The rear wall of a wooden desk box, 80 mm long and 68 mm high, has to come off for repairs together with the right wall, to which it is permanently joined. Measured from the middle of the wall, it closes an opening 72 mm wide and 60 mm high between 4 mm thick neighbours. These have open notches 20.2 mm wide at the middle of top and bottom and 16.2 mm wide at the middle of both sides; one 2 mm countersunk wood screw with a 4 mm head enters a rail behind it, 23 mm above the middle. It must still slide to the rear after a damp summer, and 400 are made a year.

This wall must slide out of three neighbours and stay fixed to the fourth, so its play is uneven. It is 4 mm walnut, laser-cut, with upright grain. The wood therefore swells mainly along the 72 mm width.

The free edge at the left gets the most room: it stands 0.5 mm short of its neighbour. Top and bottom have 0.25 mm each. The sliding tabs are 19.7 and 15.7 mm wide, which leaves 0.25 mm on each side; the tab at the right is 16 mm, a closer fit for glue.

The tabs run through to the outer faces, so they locate the cover and the screw only has to keep it from sliding back. Its hole is 2.2 mm with a 90° countersink for a flush head. The tabs' outer ends are rounded to 1 mm.

The model, in CadQuery:

```python
"""Rear panel."""

import cadquery as cq

BOX_W = 80
BOX_H = 68
WALL = 4
EDGE_R = 1
LONG_TAB, SIDE_TAB = 20, 16
FIT = 0.2
COVER_PLAY = 0.25  # rear and right panel are one cover that slides off to the rear
COVER_SWELL = 0.5  # at the rear panel's free edge, which moves 0.4 between dry and damp air
PAD_H = 1
MID_Z = PAD_H + BOX_H / 2
TOP_Z = PAD_H + BOX_H
CEILING_Z = TOP_Z - WALL
RAIL_H = 14
COVER_SCREW_Z = CEILING_Z - RAIL_H / 2
SCREW_HOLE_D = 2.2
WOOD_HEAD_D = 4


def eased_board(length, width):
    """A wall-thick board whose outer edges are rounded."""
    return (
        cq.Workplane("XY")
        .box(length, width, WALL, centered=(True, True, False))
        .faces(">Z")
        .edges()
        .fillet(EDGE_R)
    )


def rear_panel_outline():
    """Seen from outside, so that the box's right is at -x. There is play on all edges but that one, which is glued to the right panel."""
    slack = 2 * COVER_PLAY - FIT
    return (
        cq.Sketch()
        .push([(-COVER_SWELL / 2, 0)])
        .rect(BOX_W - 2 * WALL - COVER_SWELL, BOX_H - 2 * WALL - 2 * COVER_PLAY)
        .push([(0, 0)])
        .rect(LONG_TAB - slack, BOX_H)
        .push([(-BOX_W / 4, 0)])
        .rect(BOX_W / 2, SIDE_TAB)
        .push([(BOX_W / 4, 0)])
        .rect(BOX_W / 2, SIDE_TAB - slack)
        .reset()
        .clean()
    )


panel = (
    eased_board(BOX_W, BOX_H)
    .intersect(cq.Workplane("XY").placeSketch(rear_panel_outline()).extrude(WALL))
    .faces(">Z")
    .workplane(origin=(0, COVER_SCREW_Z - MID_Z, WALL))
    .cskHole(SCREW_HOLE_D, WOOD_HEAD_D, 90)
)

result = panel
```
